A small indoor robot has a drive wheel on each side, on its own sprung arm. This part ties the two arms together so that they move as one axle and neither wheel leans. 20 are needed a year.

Datum: the middle of the part, on the robot's centre line.
- The arms are 15.6 mm thick, with their middles 170 mm to each side. Each offers a level ledge.
- Each ledge has two M6 threads, 6.5 mm ahead of and behind the datum line, and two 4 mm pins at 15 mm, standing 4 mm proud.
- The ledge is flat to 22 mm ahead. A spring seat begins 26 mm behind.
- The wheels run 30 mm outside the arms' middles. One wheel alone may carry 400 N.
- When one wheel stands on a sill, up to 32 N m of twist passes from arm to arm.

The part has to resist twist and bending between two level ledges, and nothing asks for a shaped profile. A piece of 40 × 12 mm aluminium flat bar does it, sawn to 355.6 mm so that it ends flush with the arms' outer faces.

At 40 mm it stays 6 mm clear of the spring seat. One wheel carrying 400 N at 30 mm bends the bar with 12 N m. Over a section modulus of 40 × 12²/6 = 960 mm³ that is 12.5 MPa, and at most 27 MPa across the line of holes, where 18.7 mm of width remain. The 32 N m of twist gives about 20 MPa in shear.

Each end has two 6.6 mm holes for the M6 screws and two reamed 4.05 mm holes for the pins. The pins set the arms parallel, and the screws only clamp. Both ends are drilled and reamed in one set-up, because an error between them would toe the wheels.

The part in CadQuery (millimetres):

```python
"""Cross bar. Makes one axle of both swing arms, so that the whole track resists a sideways lean and the pivots bear no camber.

The origin lies 98 behind the bar's middle, level with its underside; x points back and z up."""

import cadquery as cq

SWING_Y = 170
SWING_T = 15.6
TIE_X, TIE_W, TIE_T, TIE_HOLES, TIE_DOWELS = -98, 40, 12, (-6.5, 6.5), (-15, 15)
DOWEL_SLIP = 4.05
HUB_END = SWING_Y + SWING_T / 2
CLEAR = {2: 2.4, 3: 3.4, 4: 4.5, 5: 5.5, 6: 6.6, 8: 9}


def bar_places(offsets):
    """Where the cross bar lies on the swing arms."""
    return [(TIE_X + x, side * SWING_Y) for side in (1, -1) for x in offsets]


bar = (
    cq.Workplane("XY")
    .center(TIE_X, 0)
    .rect(TIE_W, 2 * HUB_END)
    .extrude(TIE_T)
)
bar = (
    bar.faces(">Z")
    .workplane(origin=(0, 0, TIE_T))
    .pushPoints(bar_places(TIE_HOLES))
    .hole(CLEAR[6])
)
bar = (
    bar.faces(">Z")
    .workplane(origin=(0, 0, TIE_T))
    .pushPoints(bar_places(TIE_DOWELS))
    .hole(DOWEL_SLIP)
)

result = bar
```
